Please design the base that carries everything in our window robot. Datum: robot centre, z up from the glass; mm.

- Underside at z 11.5, flat where a 114 x 200 sealing lip runs. Suction of 2.8 kPa inside it pulls the base toward the glass.
- Impeller: 73 diameter, z 15.6 to 26.6, with a neck of 30 bore round a 26 inlet, down to z 14.8. Its cover sits at z 30.
- Two track units drop through at x ±60 to ±113, y within ±65. Their ears rest at z 20, at (±92 and ±102, ±70.3).
- Shell seats at z 48: (±100, ±84), (76, 104), (-76, -104).
- Pad guides at (±74, ±84); edge probes at (±108, ±108).
- Each probe has an optical switch on z 20, its screw 13.5 from the probe toward the robot's centre, and a corner housing under the base, its two screws 12.5 inward along one axis and 3 outward along the other.
- Main board 116 x 58 at (0, 82), underside at z 21, screws at (±53.5, 57.5 and 106.5). Its pressure sensor's tube comes from the suction chamber at (49, 43).
- Battery 58.5 x 54.5 at (-21.5, -85).
- Rope pin, 5 diameter, at (34.5, -110), pulling 220 N toward -y.

The body is 240 square and works in the wet. We need 50,000 a year.

The floor has to stay airtight and fairly flat under 63 N of suction while it locates a dozen neighbours. One injection moulding does that at 50,000 a year. PC-ABS is tough enough for a fall into the rope and shrinks little.

The tray is 235 mm square with a 2.5 mm floor and a 2 mm rim. Ribs 1.4 mm thick and 3 mm high stiffen the floor without heavy sinks. The fan's scroll grows out of the floor, from 38.5 mm radius at its tongue to 52 mm at its mouth, so the impeller clears the tongue by 2 mm. A collar round the inlet stands inside the impeller's neck with about 0.6 mm of gap, which limits leakage back.

Seats for shell, pad and probes are hollow towers, all open along the mould's draw. They and the track wells lie outside the sealing lip. A 6 mm wide rib ties the rope pin's boss straight to the edge wall.

Two kinds of gap would be too thin for mould steel, so plastic fills them. In the proportion of the other three, the rib of the fan cover's boss at (34.8, -31.5) would stop 0.04 mm short of the scroll at the floor and 0.3 mm short at its top; it is 0.7 mm longer, and runs into the wall by 0.7 mm at the floor and 0.4 mm at its top. Four of the track units' screw bosses, at (92 and 102, -70.3) and (-92 and -102, 70.3), stand 0.3 mm from the well walls, and the other four 0.7 mm; a web 4 mm wide joins each of the eight to its wall, up to z 18.

CAD program (CadQuery, mm):

```python
"""Chassis."""

import math
import cadquery as cq

SIDE = 240
DRAFT = 0.6
COVE, RIB_ROOT = 0.8, 0.5  # inside radii where the thin walls meet, and at the roots of ribs and bosses
MIDDLE = [(0, 0)]


def four(x, y):
    return [(x, y), (-x, y), (-x, -y), (x, -y)]


def polar(radius, angle, centre=(0, 0)):
    return (centre[0] + radius * math.cos(math.radians(angle)), centre[1] + radius * math.sin(math.radians(angle)))


RIM_Z = 19
BAY_X = 34.5
SHELL_SCREWS, SHELL_SEAT_Z = [*four(100, 84), (76, 104), (-76, -104)], 48
FRAME, FRAME_LOW, FLOOR_Z, DECK_Z, FRAME_WALL = 117.5, 9, 11.5, 14, 2
CORNER_START = 104
PROBE = 108
TURRET_Z = 20
TURRET_ROOF = 1.5
SENSOR_REACH = 13.5
CORNER_SCREWS = [(3, -12.5), (-12.5, 3)]
CORNER_TURNS = (0, 90, 180, 270)
ANCHOR_AT = (BAY_X, -110)
ANCHOR_Z = FLOOR_Z + 1.5
ANCHOR = 5
ANCHOR_BOSS = 9.6
ANCHOR_SEAT = 31.5
SCOOP_AT, SCOOP_R = (BAY_X, -121), 22  # turns the rope round the anchor and out again
BARB_AT, BARB_Z = (49, 43), 22
CARRIER_POSTS, POST_Z, POST_ROOF = four(74, 84), 22, 2
INLET = 26
SHROUD_Z = 16.8
TONGUE, SCROLL_TOP, SCROLL_MOUTH, OUTLET_X = 38.5, 45, 52, 22
SCROLL_Z = 29
COVER_Z = 30
FAN_SCREWS = [(34.8, 38), (-39.6, 36), (-39.6, -43), (34.8, -31.5)]
SIDE_LANE, SIDE_LANE_Z = 54.5, 20  # leads that pass beside the scroll
TRACK_X = 97
WHEELBASE = 90
AXLE = 18
WORM_MODULE = 0.5
WORM_D = 6.5
WHEEL_TEETH = 25
FAST_MODULE = 0.6
SLOW_MODULE = 0.7
PINION_TEETH = 12
STEP_TEETH = 32
OUTPUT_TEETH = 36
SLOW_ANGLE, FAST_ANGLE = 33, -16
DRIVE_AT = (-WHEELBASE / 2, AXLE)
STEP_AT = polar(SLOW_MODULE * (PINION_TEETH + OUTPUT_TEETH) / 2, SLOW_ANGLE, DRIVE_AT)
WHEEL_AT = polar(FAST_MODULE * (PINION_TEETH + STEP_TEETH) / 2, FAST_ANGLE, STEP_AT)
WORM_Y = WHEEL_AT[1] + (WORM_MODULE * WHEEL_TEETH + WORM_D) / 2 + 0.08
CASE_LEFT = -61.5
WORM_Z = 67
MOTOR_D = 27.7
EAR_END = 74
EAR_SEAT = 20
EAR_HOLE = 70.3
EAR_ZS = (92, 102)
WELL = [(60, -65), (113.4, -65), (113.4, 64.6), (79.2, 64.6), (79.2, -5.5), (60, -5.5)]
UNIT_TURNS = (0, 180)
MAIN_AT = (0, 82)
MAIN_Z = 21
MAIN_HOLES = four(53.5, 24.5)
BATTERY_AT = (-21.5, -85)
BATTERY_SIZE = (58.5, 54.5, 15)
BATTERY_Z = 15.5
STRAP_Z = BATTERY_Z + BATTERY_SIZE[2]
STRAP_SCREWS = [(BATTERY_AT[0] + x, BATTERY_AT[1]) for x in (-36.2, 36.2)]
BOSS, PILOT, CLEAR = 6.2, 2.3, 3.3
SMALL_BOSS = 5
SMALL_PILOT = 1.75


def outline(points, radius, grow=0):
    """A right-angled polygon, counterclockwise, with round corners, moved outward by grow."""
    points = [cq.Vector(x, y, 0) for x, y in points]
    corners = []
    for last, corner, following in zip(points[-1:] + points[:-1], points, points[1:] + points[:1]):
        before, after = (corner - last).normalized(), (following - corner).normalized()
        centre = corner - (before - after) * radius
        r = radius + grow * before.cross(after).z
        corners.append((centre - after * r, centre + (before - after) * (r / math.sqrt(2)), centre + before * r))
    sketch = cq.Workplane("XY").moveTo(corners[-1][2].x, corners[-1][2].y)
    for start, middle, end in corners:
        sketch = sketch.lineTo(start.x, start.y).threePointArc((middle.x, middle.y), (end.x, end.y))
    return sketch.close()


def pads(width, length, radius=0, turn=0):
    if radius:
        return outline(four(width / 2, length / 2), radius)
    return cq.Workplane("XY").transformed(rotate=(0, 0, turn)).rect(width, length)


def shifted(spots, by):
    return [(x + by[0], y + by[1]) for x, y in spots]


def spin(points):
    """Revolves a profile of (radius, z) points about Z."""
    return cq.Workplane("XZ").polyline(points).close().revolve(360, (0, 0, 0), (0, 1, 0))


def flared(solid, radius):
    """A solid that stands on z = 0, with a fillet round its foot."""
    floor = cq.Workplane("XY", origin=(0, 0, -1)).circle(SIDE).extrude(1)
    standing = floor.union(solid)
    foot = [e for e in standing.edges().vals() if abs(e.Center().z) < 0.01 and e.Length() < 6 * SIDE]
    return standing.newObject(foot).fillet(radius).cut(floor)


def place(solid, start, end, spots=MIDDLE, turns=(0,), root=0, tip=0):
    """Puts a solid that stands on z = 0 on one level, toward another, at every spot and turn.
    root is the radius into the face that it stands on, and tip the radius round its far end."""
    if tip:
        solid = solid.faces(">Z").edges().fillet(tip)
    if root:
        solid = flared(solid, root)
    if end < start:
        solid = solid.mirror("XY")
    return cq.Workplane("XY").newObject([
        solid.val().moved(cq.Location((0, 0, 0), (0, 0, 1), turn) * cq.Location((x, y, start)))
        for turn in turns for x, y in spots
    ])


def pull(sketch, start, end, spots=MIDDLE, draft=DRAFT, **finish):
    """Extrudes a sketch from one level to another; it narrows by the draft on its way."""
    height = abs(end - start)
    slab = cq.Workplane("XY").box(2 * SIDE, 2 * SIDE, height, centered=(True, True, False))
    return place(sketch.extrude(height + 1, taper=draft).intersect(slab), start, end, spots, **finish)


def posts(diameter, spots, start, end, draft=DRAFT, **finish):
    """Round posts or holes from one level to another; they narrow by the draft on their way."""
    height = abs(end - start)
    top = diameter / 2 - height * math.tan(math.radians(draft))
    return place(spin([(0, 0), (diameter / 2, 0), (top, height), (0, height)]), start, end, spots, **finish)


def bore(diameter, spots, start, end, **finish):
    return posts(diameter, spots, start, end, 0, **finish)


def pilot_hole(diameter, spots, mouth, bottom):
    """A deep hole for a thread-forming screw, drafted about its size."""
    return posts(diameter + 0.1, spots, mouth, bottom)


def ribs(lines, thick, start, end):
    """Straight ribs, each from one point to another."""
    return cq.Workplane("XY").newObject([
        pull(pads(math.dist(a, b), thick, turn=math.degrees(math.atan2(b[1] - a[1], b[0] - a[0]))), start, end,
             [((a[0] + b[0]) / 2, (a[1] + b[1]) / 2)], root=RIB_ROOT).val()
        for a, b in lines
    ])


def wall(inner, outer, height):
    """The drafted section of a wall, as (radius, z) points."""
    lean = height * math.tan(math.radians(DRAFT))
    return [(inner, 0), (outer, 0), (outer - lean, height), (inner + lean, height)]


def scroll(thick, height):
    """The scroll's wall, two half circles and the outlet."""
    small, large = (TONGUE + SCROLL_TOP) / 2, (SCROLL_TOP + SCROLL_MOUTH) / 2
    lean = height * math.tan(math.radians(DRAFT))
    right = (cq.Workplane("YZ", origin=(0, SCROLL_TOP - small, 0))
             .polyline([(-r, z) for r, z in wall(small, small + thick, height)]).close()
             .revolve(180, (0, 0, 0), (0, 1, 0)))
    left = (cq.Workplane("YZ", origin=(0, SCROLL_TOP - large, 0))
            .polyline(wall(large, large + thick, height)).close()
            .revolve(180, (0, 0, 0), (0, 1, 0)))
    outlet = (cq.Workplane("YZ")
              .polyline([(-r, z) for r, z in wall(SCROLL_MOUTH, SCROLL_MOUTH + thick, height)]).close()
              .extrude(OUTLET_X))
    # Both ends of the wall lean inward too
    tongue_end = (cq.Workplane("XZ", origin=(0, 1 - TONGUE, 0))
                  .polyline([(-1, 0), (0, 0), (lean, height), (-1, height)]).close().extrude(thick + 2))
    outlet_end = (cq.Workplane("XZ", origin=(0, 1 - SCROLL_MOUTH, 0))
                  .polyline([(OUTLET_X + 1, 0), (OUTLET_X, 0), (OUTLET_X - lean, height), (OUTLET_X + 1, height)]).close()
                  .extrude(thick + 2))
    return right.union(left).union(outlet).cut(tongue_end).cut(outlet_end)


def scoop(inner, outer, reach, start, end, root=0):
    """A ring about the scoop's centre, as far as it lies within reach of the robot's middle."""
    height = end - start
    ring = spin(wall(inner, outer, height)).translate((*SCOOP_AT, 0))
    return place(ring.intersect(pads(2 * reach, 2 * reach).extrude(height + 1, taper=DRAFT)), start, end, root=root)


inside = FRAME - FRAME_WALL
corner, sensor = [(PROBE, PROBE)], shifted([polar(SENSOR_REACH, 225)], (PROBE, PROBE))
corner_screws = shifted(CORNER_SCREWS, (PROBE, PROBE))
main_screws, ear_screws = shifted(MAIN_HOLES, MAIN_AT), [spot for z in EAR_ZS for spot in four(z, EAR_HOLE)]

# Tray, with a skirt toward the glass between the corners
chassis = (
    pull(pads(2 * FRAME, 2 * FRAME, 6.3), FLOOR_Z, RIM_Z)
    .cut(pull(pads(2 * inside, 2 * inside, 4.3), RIM_Z, DECK_Z, tip=FRAME_WALL / 2))
    .union(pull(pads(FRAME_WALL, 2 * (CORNER_START - 0.2)), FLOOR_Z, FRAME_LOW, [((inside + FRAME) / 2, 0)], turns=CORNER_TURNS))
    .union(pull(pads(COVE, 176), FLOOR_Z, FRAME_LOW, [(inside + COVE / 2, 0)], turns=CORNER_TURNS, root=COVE))  # the skirt's radius stops short of the corner housings
    .union(pull(pads(4.6, 1.5), DECK_Z, RIM_Z - 0.2, [(inside - 2, y) for y in (-78, 78)], turns=CORNER_TURNS, root=RIB_ROOT))
    .union(pull(pads(2.4, 1.3), RIM_Z - 0.2, RIM_Z + 3, [(inside - 1.1, y) for y in (-78, 78)], 6, turns=CORNER_TURNS))
)

# Track wells and the seats of the track units
chassis = (
    chassis
    .union(pull(outline([(min(x, 111), y) for x, y in WELL], 2.2, 1.6), DECK_Z, 18, turns=UNIT_TURNS, root=RIB_ROOT))
    .union(posts(BOSS + 0.6, ear_screws, DECK_Z, EAR_SEAT, root=RIB_ROOT))
    .union(pull(pads(EAR_ZS[1] - EAR_ZS[0], 1.6), DECK_Z, EAR_SEAT, four(TRACK_X, EAR_HOLE), root=RIB_ROOT))
    .union(pull(pads(4, 4), DECK_Z, 18, [(x, math.copysign(EAR_HOLE - 3, y)) for x, y in ear_screws], root=RIB_ROOT))  # webs fill the slits between bosses and well walls
    .union(posts(BOSS - 1.2, ear_screws, FLOOR_Z, FLOOR_Z - 1.2))
    .union(pull(pads(12, 1.5), DECK_Z, EAR_SEAT + 2, four(TRACK_X, EAR_END + 1.9), root=RIB_ROOT))
    .union(pull(pads(10, 1.5), DECK_Z, WORM_Y - MOTOR_D / 2 - 0.4, [(WORM_Z, 14)], turns=UNIT_TURNS, root=RIB_ROOT))
)

# Fan scroll and inlet collar
chassis = (
    chassis
    .union(place(scroll(2, SCROLL_Z - DECK_Z), DECK_Z, SCROLL_Z, root=FRAME_WALL / 2))
    .union(posts(BOSS, FAN_SCREWS, DECK_Z, COVER_Z, root=COVE))
    .union(ribs([((x, y), (share * x, share * y)) for (x, y), share in zip(FAN_SCREWS, (0.885, 0.885, 0.885, 0.87))], 1.4, DECK_Z, SCROLL_Z - 2))  # each ends within the scroll's wall
    .union(posts(INLET + 2.8, MIDDLE, DECK_Z, SHROUD_Z - 0.4, root=RIB_ROOT))
)

# Ribs against the vacuum
chassis = chassis.union(
    ribs([((x, y), (x, inside + 1)) for x, y in ((-28, 38), (0, 46), (28, 35))] + [((-68, y), (68, y)) for y in (70, 94)]
         + [((43, 3), (79, 3)), ((-49.5, -3), (-79, -3)), ((35.4, -21), (59.2, -21)), ((-43, 21), (-59.2, 21)),
            ((38, 24), (79, 24)), ((-45, -24), (-79, -24)), ((8, -72), (68, -72)), ((20, -53), (20, -103.5)),
            ((50, -62), (50, -104))], 1.4, DECK_Z, DECK_Z + 3)
)

# Battery cradle, board bosses, pressure barb and rope anchor
chassis = (
    chassis
    .union(pull(pads(BATTERY_SIZE[0] + 3.8, BATTERY_SIZE[1] + 3.8, 3), DECK_Z, DECK_Z + 6, [BATTERY_AT], root=COVE))
    .cut(pull(pads(BATTERY_SIZE[0] + 0.8, BATTERY_SIZE[1] + 0.8, 1.5), DECK_Z + 6, DECK_Z, [BATTERY_AT], tip=COVE))
    .union(posts(BOSS, STRAP_SCREWS, DECK_Z, STRAP_Z, root=COVE))
    .union(posts(BOSS, main_screws, DECK_Z, MAIN_Z, root=COVE))
    .union(posts(3.6, [BARB_AT], DECK_Z, BARB_Z, 1.5, root=RIB_ROOT))
    .union(posts(ANCHOR_BOSS - 0.6, [ANCHOR_AT], DECK_Z, RIM_Z, root=COVE))
    .union(pull(pads(6, inside + 1 + ANCHOR_AT[1]), DECK_Z, RIM_Z, [(BAY_X, (ANCHOR_AT[1] - inside - 1) / 2)], root=COVE))
)
for inner, outer in ((SCOOP_R - 9, SCOOP_R - 7.6), (SCOOP_R - 3.6, SCOOP_R - 2.2), (SCOOP_R, SCOOP_R + 2)):
    chassis = chassis.union(scoop(inner, outer, inside + 1, DECK_Z, RIM_Z, RIB_ROOT))  # the rope rides on these, level with the rim
chassis = (
    chassis
    .union(scoop(SCOOP_R + 0.1, SCOOP_R + 1.9, inside - 0.3, RIM_Z, ANCHOR_SEAT))
    .union(pull(pads(1.5, 4), DECK_Z, SIDE_LANE_Z + 2, [(x + side * 1.5, y) for x in (-SIDE_LANE, SIDE_LANE) for y in (-38, 12) for side in (-1, 1)], root=RIB_ROOT))  # combs for the leads
)

# Towers for the shell's screws, the carrier's springs and the probes
chassis = (
    chassis
    .union(posts(11.4, SHELL_SCREWS, DECK_Z, SHELL_SEAT_Z, 1, root=COVE))
    .union(posts(13.4, CARRIER_POSTS, DECK_Z, POST_Z, 1, root=COVE))
    .union(posts(11.2, corner, DECK_Z, TURRET_Z, 1, turns=CORNER_TURNS, root=COVE))
    .union(posts(SMALL_BOSS, sensor, DECK_Z, TURRET_Z, turns=CORNER_TURNS, root=RIB_ROOT))
    .union(posts(SMALL_BOSS, corner_screws, DECK_Z, RIM_Z, turns=CORNER_TURNS, root=RIB_ROOT))
    .union(pull(pads(3, 1.5, turn=45), DECK_Z, TURRET_Z + 1.5, shifted([polar(8.4, 180), polar(8.4, 270)], (PROBE, PROBE)), turns=CORNER_TURNS, root=RIB_ROOT))  # they clock the switch
)

# Openings
chassis = (
    chassis
    .cut(pull(outline(WELL, 1), RIM_Z, FLOOR_Z, turns=UNIT_TURNS))
    .union(pull(pads(2, CASE_LEFT - 0.3 + 66), FLOOR_Z, 18, [(69, (CASE_LEFT - 0.3 - 66) / 2)], turns=UNIT_TURNS))  # a stop for the gear case in a fall
    .cut(spin([(0, FLOOR_Z), (INLET / 2 + 1.5, FLOOR_Z), (INLET / 2 + 0.4, FLOOR_Z + 0.8), (INLET / 2, DECK_Z), (INLET / 2 - 0.05, SHROUD_Z), (0, SHROUD_Z)]))
    .cut(posts(7.8, SHELL_SCREWS, FLOOR_Z, SHELL_SEAT_Z - 2, 1, tip=RIB_ROOT))
    .cut(posts(9.8, CARRIER_POSTS, FLOOR_Z, POST_Z - POST_ROOF, 1, tip=RIB_ROOT))
    .cut(posts(8.2, corner, FLOOR_Z, TURRET_Z - TURRET_ROOF, 1, turns=CORNER_TURNS, tip=COVE))
    .cut(bore(CLEAR, SHELL_SCREWS, SHELL_SEAT_Z - 2, SHELL_SEAT_Z))
    .cut(bore(5.7, CARRIER_POSTS[:1], POST_Z - POST_ROOF, POST_Z))
    .cut(bore(6.7, CARRIER_POSTS[1:], POST_Z - POST_ROOF, POST_Z))
    .cut(bore(3.3, corner, TURRET_Z - TURRET_ROOF, TURRET_Z, turns=CORNER_TURNS))
    .cut(pilot_hole(PILOT, FAN_SCREWS + STRAP_SCREWS, STRAP_Z, DECK_Z))
    .cut(bore(PILOT, ear_screws, EAR_SEAT, FLOOR_Z + 0.3))
    .cut(bore(SMALL_PILOT, main_screws, MAIN_Z, DECK_Z))
    .cut(bore(SMALL_PILOT, sensor, TURRET_Z, DECK_Z - 0.4, turns=CORNER_TURNS))
    .cut(bore(SMALL_PILOT, corner_screws, FLOOR_Z, RIM_Z - 1.4, turns=CORNER_TURNS))
    .cut(posts(1.5, [BARB_AT], BARB_Z, FLOOR_Z))
    .cut(bore(ANCHOR + 0.1, [ANCHOR_AT], RIM_Z, ANCHOR_Z))
)

result = chassis
```
